This cap closes the top of a quadcopter motor's rotor and drives the propeller. It serves the motors that turn anticlockwise seen from above; 10,000 a year.

Heights from the motor's mounting face:
- A steel ring, 25.6 mm bore and 27.6 mm outside, ends at 19.8 mm. The cap is pressed into it.
- Fourteen magnets, each 4.4 mm wide, line the ring evenly. Their upper ends are at 17.7 mm.
- The shaft, 3.992 mm, is pressed in from below and ends at 25.4 mm.
- A spring washer under the cap's centre needs a face at 20.9 mm.
- The coils, 22 mm across with the stator, need cooling air.
- The propeller has an M6 x 1 thread, takes a stud up to 12 mm long, and must tighten itself in flight.
- Thrust 8 N, torque 0.12 N m.

Drag holds the propeller back against an anticlockwise motor, which tightens a right-hand thread. So the M6 stud is right-hand and part of the cap. Torque then runs from ring to cap to propeller, and the shaft only carries thrust and keeps the rotor centred.

The cap is turned from 6061-T6 for low mass. The stud stands 11 mm above an 8.5 mm collar, with a relief at its root so that the thread runs out cleanly. The shaft's hole is 3.96 mm, a press fit, with a flat floor that sets the shaft's height.

The spigot is 25.67 mm, 0.07 mm over the ring's bore. Its lower edge is milled into teeth with fourteen 4.5 mm gaps, which space the magnets while the glue sets and stop their upper ends.

Six vents, 4.4 mm wide, cut through the roof and out through the rim. The spokes left between them are 1.9 mm thick.

The part in build123d (millimetres):

```python
"""Right-hand bell cap."""

import functools
from build123d import *

BELL_D = 27.6
RING_WALL = 1
RING_Z1 = 19.8
TUBE_TOP = 20.4
BEARING_BORE = 4
STACK = 12
STACK_Z = 5.7
MAGNETS = 14
MAGNET_W = 4.4
WAVE_H = 0.5
CAP_UNDER, CAP_TOP, CAP_CHAMFER = TUBE_TOP + WAVE_H, 22.8, 0.7
SPIGOT_D, SPIGOT_Z, CAP_BORE = BELL_D - 2 * RING_WALL + 0.07, STACK_Z + STACK, 23  # 0.07 press in the ring
COMB_Z, COMB_SLOT = SPIGOT_Z - 1.2, MAGNET_W + 0.1  # teeth on the spigot space the magnets
COLLAR_D, COLLAR_TOP, FLARE_D, FLARE_H = 8.5, 26.5, 11, 1.2
STUD_D = 6
STUD_TOP = 37.5
RELIEF_D = 4.7
RELIEF_L = 1.6
VENTS, VENT_W, VENT_R, VENT_FLOOR = 6, 4.4, 8.6, 20.6
SHAFT_D = BEARING_BORE
SHAFT_Z1 = 25.4
SHAFT_HOLE = SHAFT_D - 0.04
CAP_OUTSIDE = [(BELL_D / 2, CAP_TOP - CAP_CHAMFER), (BELL_D / 2 - CAP_CHAMFER, CAP_TOP), (FLARE_D / 2, CAP_TOP), (COLLAR_D / 2, CAP_TOP + FLARE_H), (COLLAR_D / 2, COLLAR_TOP)]
CAP_SPIGOT = [(SPIGOT_D / 2 - 0.3, COMB_Z), (SPIGOT_D / 2, COMB_Z + 0.3), (SPIGOT_D / 2, RING_Z1), (BELL_D / 2, RING_Z1)]


@functools.cache
def make_bell_cap():
    with BuildPart() as cap:
        with BuildSketch(Plane.XZ):
            Polygon((0, SHAFT_Z1), (SHAFT_HOLE / 2, SHAFT_Z1), (SHAFT_HOLE / 2, CAP_UNDER + 0.3), (SHAFT_HOLE / 2 + 0.3, CAP_UNDER), (CAP_BORE / 2, CAP_UNDER),
                    (CAP_BORE / 2, COMB_Z), *CAP_SPIGOT, *CAP_OUTSIDE, (RELIEF_D / 2, COLLAR_TOP), (RELIEF_D / 2, COLLAR_TOP + RELIEF_L),
                    (STUD_D / 2, COLLAR_TOP + RELIEF_L), (STUD_D / 2, STUD_TOP - 0.7), (STUD_D / 2 - 0.7, STUD_TOP), (0, STUD_TOP), align=None)
        revolve(axis=Axis.Z)
        with BuildSketch(Plane.XY.offset(VENT_FLOOR)):  # cooling vents run out through the rim
            with PolarLocations(VENT_R + 4, VENTS):
                SlotCenterToCenter(8, VENT_W)
        extrude(amount=CAP_TOP - VENT_FLOOR, mode=Mode.SUBTRACT)
        with BuildSketch(Plane.XY.offset(COMB_Z)):  # a seat for each magnet
            with PolarLocations(SPIGOT_D / 2, MAGNETS):
                Rectangle(COMB_SLOT, COMB_SLOT)
        extrude(amount=SPIGOT_Z - COMB_Z, mode=Mode.SUBTRACT)
    return cap.part


result = make_bell_cap()
```
